This is the lower half of a spraying drone's body housing. Datum: body centre, arm axes at z = 0, front at −y; mm.

- Meet an upper shell, 232 × 244 at the rim with 74 corner radii, over a 2 mm foam gasket squeezed to 1.4.
- Let four 30 mm arm tubes out on the diagonals; their seals need 34 mm holes, 139 from centre.
- Lie between a plate (underside z −18.5) and four leg flanges, on M4 screws at (±91, ±50), (±103, ±33.5) and (±103, ±66.5). A landing presses 18.5 N m per leg through it.
- Front, y −102: 97 wide air intake, top z −10, screws at x ±30, z −45.
- Rear, y 102: M12 lamp at z −33, 6.35 mm antenna studs 22 either side.
- An octagonal board, 122 across flats, underside z −43.6, must come out downward.
- Hose tees screw on at (±95, −10), seats at z −55.5; an 18 mm cable grommet goes at (48, 82).
- Dust, rain, crop chemicals. 3,000 a year.

The shell keeps weather out and, apart from light fittings, carries only pressure at the legs, so I mould it in PC-ABS with a 2.2 mm wall.

Four pockets bring that wall up flat against the plate. The leg flanges then clamp it from below at z −20.7, and no leg load has to bend it.

The plate's corners at (±110, ±69) come closest to the inside wall. Rounded to 6 mm, as the plate is now drawn, they reach it and foul the 1 mm radius at its foot by about 0.3 mm, so I ask the plate's designer to round those four to 25 mm before the shell is made. That leaves 1.2 mm to the wall, and 3.1 mm of plate beyond the nearest M4 holes.

The floor lies at z −56, 12.4 mm under the board. Its octagonal opening is 125 mm across, which passes the board with 1.5 mm a side. A square rebate, 134.6 mm wide and 3.6 mm deep, takes a flush cover and its gasket on four M3 inserts.

Behind the intake an 84 × 18 mm window admits the air; it needs a slide in the mould. The lamp, antenna and intake screw holes also lie across the pull, but are small and round, so they are drilled.

Two bosses reach down from the sloping sides to seat the hose tees. Most inside corners have 1 mm radii.

The part in FreeCAD (millimetres):

```python
"""Lower shell."""

import math

import FreeCAD as App
import Part
from FreeCAD import Vector

ARM_Z = 420
DRAFT = 1.5
M4_CLEAR = 4.5
TAPPING_PILOT = 2.3
PLATE_T, PLATE_Z = 1.5, 17  # PLATE_Z: inner faces of the centre plates
PLATE_OUT = PLATE_Z + PLATE_T
SHELL_WALL = 2.2
RIM_Z = 0.7
INSIDE_R, CREASE_R = 1, 2  # in the shells' inside corners, and along their shallow creases
GASKET_GAP = 2 * RIM_Z  # the foam is squeezed by 30%
HULL = ((0, 116, 122, 74), (-10, 115.5, 121.5, 73), (-20, 114, 121, 71), (-30, 108, 120, 64), (-40, 97, 118, 55), (-49, 85, 114, 46), (-56, 73, 108, 40))
SHOULDER = ((142, 25, 24), (132, 30, 35), (120, 36, 47), (106, 40, 53), (90, 40, 52), (70, 36, 46))
COLLAR_R, SEAL_HOLE = 139, 34
FLOOR_Z = HULL[-1][0]
GRILLE_W = 97
GRILLE_TOP = -10
GRILLE_KNEE = -37
GRILLE_BACK = 102
GRILLE_SCREW_X, GRILLE_SCREW_Z = 30, -45
FILTER_Z = (GRILLE_TOP + GRILLE_KNEE) / 2
LAMP_Z, LAMP_HOLE, LAMP_POCKET = -33, 12.3, 66  # status lamp
ANTENNA_X = 22
ANTENNA_HOLE = 6.5
GROMMETS = (((0, 0), 24), ((48, 82), 18))  # place and hole: battery leads, spray leads
HATCH = 133.4
HATCH_OPENING = 125
HATCH_SCREW = 56
HATCH_GAP = 0.6  # round the hatch, room for its gate's scar
TEE_X = 85
TEE_Z = -62
TEE_SCREW = 10
HOSE_TEE_D = 13
LEG_Y = 50
LEG_PAD_Z = ARM_Z - PLATE_OUT - SHELL_WALL
LEG_BOLTS = ((91, 0), (103, 16.5), (103, -16.5))  # x, and y from the leg
LEG_POCKET = (84, 24)


def sin(degrees):
    return math.sin(math.radians(degrees))


def cos(degrees):
    return math.cos(math.radians(degrees))


def tan(degrees):
    return math.tan(math.radians(degrees))


def polar(r, count, start=0):
    return [(r * cos(start + 360 * i / count), r * sin(start + 360 * i / count)) for i in range(count)]


def outline(points, corner, z=0):
    """A closed wire at height z with round corners."""
    corners = []
    for i, (x, y) in enumerate(points):
        tip = Vector(x, y, z)
        a = (Vector(*points[i - 1], z) - tip).normalize()
        b = (Vector(*points[(i + 1) % len(points)], z) - tip).normalize()
        half = a.getAngle(b) / 2
        reach = corner / math.tan(half)
        middle = tip + (a + b).normalize() * (corner / math.sin(half) - corner)
        corners.append((tip + a * reach, middle, tip + b * reach))
    edges = []
    for i, (start, middle, end) in enumerate(corners):
        edges.append(Part.Arc(start, middle, end).toShape())
        edges.append(Part.LineSegment(end, corners[(i + 1) % len(corners)][0]).toShape())
    return Part.Wire(edges)


def posts(points, d, z0, z1, taper=0, plane=App.Placement()):
    """Round posts that are d across at z0 and narrow toward z1."""
    height = abs(z1 - z0)
    axis = plane.Rotation.multVec(Vector(0, 0, 1 if z1 > z0 else -1))
    made = []
    for x, y in points:
        base = plane.multVec(Vector(x, y, z0))
        if taper:
            made.append(Part.makeCone(d / 2, d / 2 - height * tan(taper), height, base, axis))
        else:
            made.append(Part.makeCylinder(d / 2, height, base, axis))
    return made


def slab(x, y, z0, z1, corner, taper=DRAFT, plane=App.Placement()):
    """A box with round upright corners that has the sizes x and y at z0 and narrows toward z1."""
    wires = []
    for z, less in ((z0, 0), (z1, abs(z1 - z0) * tan(taper))):
        left, right = min(x) + less, max(x) - less
        front, back = min(y) + less, max(y) - less
        wires.append(outline([(left, front), (right, front), (right, back), (left, back)], corner - less, z))
    return Part.makeLoft(wires, True, True).transformed(plane.toMatrix())


def edges_at(shape, z):
    """The edges that lie at height z."""
    return [e for e in shape.Edges if all(abs(v.Z - z) < 0.01 for v in e.Vertexes)]


def middle_of(edge):
    return edge.valueAt((edge.FirstParameter + edge.LastParameter) / 2)


def new_edges(shape, *parts):
    """The edges of shape that lie on no edge of the parts it was made from."""
    old = Part.Compound([e for part in parts for e in part.Edges if not e.Degenerated])
    return [e for e in shape.Edges if not e.Degenerated and Part.Vertex(middle_of(e)).distToShape(old)[0] > 0.001]


GRILLE_FACE = App.Placement(Vector(0, -GRILLE_BACK, 0), App.Rotation(Vector(1, 0, 0), 91))
LAMP_FACE = App.Placement(Vector(0, 0, 0), App.Rotation(Vector(0, 0, 1), 180)) * GRILLE_FACE
GRILLE_SCREWS = [(GRILLE_SCREW_X, GRILLE_SCREW_Z), (-GRILLE_SCREW_X, GRILLE_SCREW_Z)]
ANTENNA_POINTS = [(ANTENNA_X, LAMP_Z), (-ANTENNA_X, LAMP_Z)]
WINDOW = ((-42, 42), (FILTER_Z - 9, FILTER_Z + 9))


def inset(rows, wall):
    """Hull rows moved inward, square to the surface."""
    moved = []
    for i, (z, w, l, r) in enumerate(rows):
        a, b = rows[max(i - 1, 0)], rows[min(i + 1, len(rows) - 1)]
        slope = math.atan2((a[1] + a[2] - b[1] - b[2]) / 2, abs(b[0] - a[0])) if i else 0
        last = i == len(rows) - 1
        down, inward = (wall, wall * math.tan((math.pi / 2 - slope) / 2)) if last else (wall * math.sin(slope), wall * math.cos(slope))
        moved.append((z + down, w - inward, l - inward, r - inward))
    return moved


def shoulder(wall):
    """The swelling round one arm root, along +x."""
    rows, sections = SHOULDER, []
    for i, (x, half, high) in enumerate(rows):
        a, b = rows[max(i - 1, 0)], rows[min(i + 1, len(rows) - 1)]
        steep = math.hypot(1, (a[2] - b[2]) / (a[0] - b[0]))
        ring = [Vector(x, (half - wall * 1.05) * sin(a), (high - wall * steep) * cos(a)) for a in range(0, 360, 30)]
        curve = Part.BSplineCurve()
        curve.interpolate(Points=ring, PeriodicFlag=True, Parameters=[float(k) for k in range(13)])
        sections.append(Part.Wire([curve.toShape()]))
    swelling = Part.makeLoft(sections, True, False, False, 8)
    collar = App.Placement(Vector(COLLAR_R - wall, 0, 0), App.Rotation(Vector(0, 1, 0), DRAFT))
    beyond = Part.makeBox(100, 200, 200, Vector(0, -100, -100)).transformed(collar.toMatrix())
    return swelling.cut(beyond)


def belly_pockets(wall):
    """The pockets for leg sockets, grille and status lamp, grown by wall."""
    pockets, reach = [], LEG_POCKET[1] + wall
    top = LEG_PAD_Z - ARM_Z + wall
    for x in (1, -1):
        for y in (LEG_Y, -LEG_Y):
            pocket = slab((x * (LEG_POCKET[0] - wall), x * 160), (y - reach, y + reach), top, -70, 8 + wall, -DRAFT)
            pockets.append(pocket.makeFillet(INSIDE_R + wall, edges_at(pocket, top)))
    for face, half, top in ((GRILLE_FACE, GRILLE_W / 2 + 0.5 + wall, GRILLE_TOP + 0.5 + wall), (LAMP_FACE, LAMP_POCKET / 2 + wall, LAMP_Z + 13 + wall)):
        profile = outline([(-half, top), (-half - 1.5, -70), (half + 1.5, -70), (half, top)], 1.5 + wall, -wall)
        pocket = Part.Face(profile).extrude(Vector(0, 0, 40))
        pocket = pocket.makeFillet(INSIDE_R + wall, edges_at(pocket, -wall))
        pockets.append(pocket.transformed(face.toMatrix()))
    return pockets


def off_rim(edges):
    return [edge for edge in edges if abs(middle_of(edge).z) > SHELL_WALL]


def skin(wall):
    """The solid lower half of the body, wall inside its outer face. At the full wall it is the shell's room, whose edges are rounded."""
    room = wall == SHELL_WALL
    sections = [outline([(-w, -l), (w, -l), (w, l), (-w, l)], r, z) for z, w, l, r in inset(HULL, wall)]
    hull = Part.makeLoft(sections, True, False, False, 8)
    swelling = shoulder(wall)
    shoulders = [swelling.rotated(Vector(0, 0, 0), Vector(0, 0, 1), turn) for turn in (45, 135, 225, 315)]
    body = hull.fuse(shoulders)
    body = body.cut(Part.makeBox(400, 400, 100, Vector(-200, -200, wall / 10 - RIM_Z)))
    if room:
        creases = off_rim(new_edges(body, hull, *shoulders))
        body = body.makeFillet(CREASE_R, creases + edges_at(body, FLOOR_Z + wall))
        collars = [f for f in body.Faces if isinstance(f.Surface, Part.Plane) and math.hypot(f.CenterOfMass.x, f.CenterOfMass.y) > 100]
        body = body.makeFillet(INSIDE_R, off_rim([e for f in collars for e in f.Edges]))
    before, pockets = body, belly_pockets(wall)
    body = body.cut(pockets)
    if room:
        body = body.makeFillet(INSIDE_R, new_edges(body, before, *pockets))
    return body


def arm_holes():
    return [Part.makeCylinder(SEAL_HOLE / 2, 9, Vector(x, y, 0), Vector(x, y, 0)) for x, y in polar(COLLAR_R - 7, 4, 45)]


LEG_BOLT_POINTS = [(sx * x, sy * LEG_Y + y) for sx in (1, -1) for sy in (-1, 1) for x, y in LEG_BOLTS]
TEE_POINTS = [(side * (TEE_X + TEE_SCREW), -TEE_SCREW) for side in (1, -1)]
TEE_BOSS_Z = TEE_Z + HOSE_TEE_D / 2
HATCH_SCREWS = [(a * HATCH_SCREW, b * HATCH_SCREW) for a in (1, -1) for b in (1, -1)]
LEDGE_Z, INSERT_D, INSERT_L = FLOOR_Z + SHELL_WALL + GASKET_GAP, 4, 5


def octagon(across, z=0):
    points = [Vector(x, y, z) for x, y in polar(across / 2 / cos(22.5), 8, 22.5)]
    return Part.Face(Part.makePolygon(points + points[:1]))


def lower_shell_blank():
    shell = skin(0).cut(skin(SHELL_WALL))
    shell = shell.cut(arm_holes())
    shell = shell.cut(posts(LEG_BOLT_POINTS, M4_CLEAR, -PLATE_OUT - 4, -PLATE_Z))
    shell = shell.cut(posts([GROMMETS[1][0]], GROMMETS[1][1], FLOOR_Z - 1, FLOOR_Z + 4))

    # The hatch lies flush in a rebate
    rebate = HATCH / 2 + HATCH_GAP
    outer = (-rebate - SHELL_WALL, rebate + SHELL_WALL)
    ledge_top = LEDGE_Z + SHELL_WALL
    ledge = slab(outer, outer, FLOOR_Z + 1, ledge_top, 14.3 + SHELL_WALL)
    ledge = ledge.makeFillet(SHELL_WALL, edges_at(ledge, ledge_top))
    ledge = ledge.fuse(posts(HATCH_SCREWS, 8.4, LEDGE_Z + 1, LEDGE_Z + INSERT_L + 2.5, DRAFT))
    roots = [e for e in edges_at(ledge, ledge_top) if len(e.Vertexes) == 1]
    ledge = ledge.makeFillet(INSIDE_R / 2, roots)
    before = shell
    shell = shell.fuse(ledge)
    shell = shell.makeFillet(INSIDE_R, new_edges(shell, before, ledge))
    recess = slab((-rebate, rebate), (-rebate, rebate), FLOOR_Z, LEDGE_Z, 14.3)
    recess = recess.makeFillet(INSIDE_R, edges_at(recess, LEDGE_Z))
    shell = shell.cut(recess)
    shell = shell.cut(octagon(HATCH_OPENING, LEDGE_Z).extrude(Vector(0, 0, SHELL_WALL)))
    shell = shell.cut(posts(HATCH_SCREWS, INSERT_D, LEDGE_Z, LEDGE_Z + INSERT_L + 1))

    # Air window and screw pillars behind the grille
    shell = shell.cut(slab(*WINDOW, 1, -4, 3, 3, GRILLE_FACE))
    pillars = [slab((x - 3.2, x + 3.2), (-GRILLE_BACK + 1.8, -GRILLE_BACK + 9), FLOOR_Z + 1, z + 3, 1, 1) for x, z in GRILLE_SCREWS]
    shell = shell.fuse(pillars)

    inside = skin(SHELL_WALL / 2)
    bosses = [post.cut(inside) for post in posts(TEE_POINTS, 6, TEE_BOSS_Z, -35, -1)]
    shell = shell.fuse(bosses)
    return shell.cut(posts(TEE_POINTS, TAPPING_PILOT + 0.1, TEE_BOSS_Z, TEE_BOSS_Z + 10, 0.6))


shell = lower_shell_blank()
shell = shell.cut(posts(GRILLE_SCREWS, TAPPING_PILOT, 1, -10, plane=GRILLE_FACE))
shell = shell.cut(posts([(0, LAMP_Z)], LAMP_HOLE, 1, -4, plane=LAMP_FACE))
shell = shell.cut(posts(ANTENNA_POINTS, ANTENNA_HOLE, 1, -4, plane=LAMP_FACE))

result = shell
Part.show(result)
```
